This part covers the encoder on top of an upright lift motor, on two vehicles a year. From the motor's top face and axis, the encoder is 28 mm in diameter and 16 mm high, and four M3 threads, 4.5 mm deep, lie on a 31 mm square. An 8 mm lead screw runs up through the middle and travels 180 mm without turning. A mast rod and a guide rail leave a radius of 46 mm free round the axis. The cover carries no load beyond a knock from a hand or tool, in a greenhouse with dripping water. Its fixings must be in reach of a hex key from above.

Everything here is round about the screw, so the cover is turned from 6061 bar and painted. For two pieces a year that is quicker than folding and joining sheet.

The body is 54 mm in diameter and 36 mm high. A bore from below, 30 mm wide and 24 mm deep, leaves 1 mm round the encoder and 8 mm above it. The screw passes a 10 mm hole with 1 mm to spare all round, so the cover never rubs or guides it. A neck, 36 mm in diameter and 22 mm high, continues that hole upward.

The four M3 screws sit in 6 mm wells, 30 mm deep, which leave a 6 mm floor. An M3 x 10 screw then enters the motor by 4 mm and can't bottom in the 4.5 mm thread. The wells clear the neck by 0.9 mm, so a key reaches them straight from above.

Alone, the cover doesn't keep dripping water out. The 1 mm gap round the screw is open at the top and leads straight down to the encoder, and the four wells hold water over their screws. A closer hole would rub, so the lead screw's designer is asked for a rubber disc, 70 mm in diameter and 3 mm thick, sealed to the screw with silicone so that it stops 5 mm above the neck when the screw is lowest. The disc sheds drips outside the 54 mm body and passes the mast rod by 11 mm. It rises to 185 mm above the neck, and the mast cap begins at 230 mm. With the lift raised, a key still reaches the wells.

CAD program (build123d, mm):

```python
"""Motor housing."""

from build123d import *

SINKS = {3: 6, 4: 8, 5: 9}  # counterbores for cap screws
CLEAR = {3: 3.4, 4: 4.5, 5: 5.5, 6: 6.6}
CHAMFER = 0.5
SCREW_WAY = 10
TOWER_D, TOWER_ROUND = 54, 4
LIFT_MOTOR_BOLTS = 31
LIFT_MOTOR_HOLES = [(x * LIFT_MOTOR_BOLTS / 2, y * LIFT_MOTOR_BOLTS / 2) for x in (-1, 1) for y in (-1, 1)]
LIFT_MOTOR_GRIP = 6
HOOD_H = 36
HOOD_BORE = (30, 24)
NECK_D, NECK_H = 36, 22
UP = (Align.CENTER, Align.CENTER, Align.MIN)
DOWN = (Align.CENTER, Align.CENTER, Align.MAX)
Z = Vector(0, 0, 1)


def at(x, y, z, way=Z, along=None):
    """A place whose own z points along way, and its own x along along."""
    return Location(Plane((x, y, z), x_dir=along, z_dir=way))


def bore(d, depth):
    Cylinder(d / 2, depth, align=DOWN, mode=Mode.SUBTRACT)


def rims(builder, *circles):
    """The round edges about z with these (diameter, height)."""
    return [e for e in builder.edges().filter_by(GeomType.CIRCLE) if any(abs(2 * e.radius - d) < 0.005 and (e.arc_center - Z * z).length < 0.005 for d, z in circles)]


with BuildPart() as hood:
    Cylinder(TOWER_D / 2, HOOD_H, align=UP)
    Cylinder(NECK_D / 2, HOOD_H + NECK_H, align=UP)
    Hole(SCREW_WAY / 2)
    with Locations(at(0, 0, 0, -Z)):
        bore(*HOOD_BORE)
    fillet(rims(hood, (NECK_D, HOOD_H + NECK_H)), TOWER_ROUND)
    chamfer(rims(hood, (TOWER_D, 0), (TOWER_D, HOOD_H), (HOOD_BORE[0], 0)), CHAMFER)
    with Locations(*[(x, y, HOOD_H) for x, y in LIFT_MOTOR_HOLES]):
        CounterBoreHole(CLEAR[3] / 2, SINKS[3] / 2, HOOD_H - LIFT_MOTOR_GRIP)

result = hood.part
```
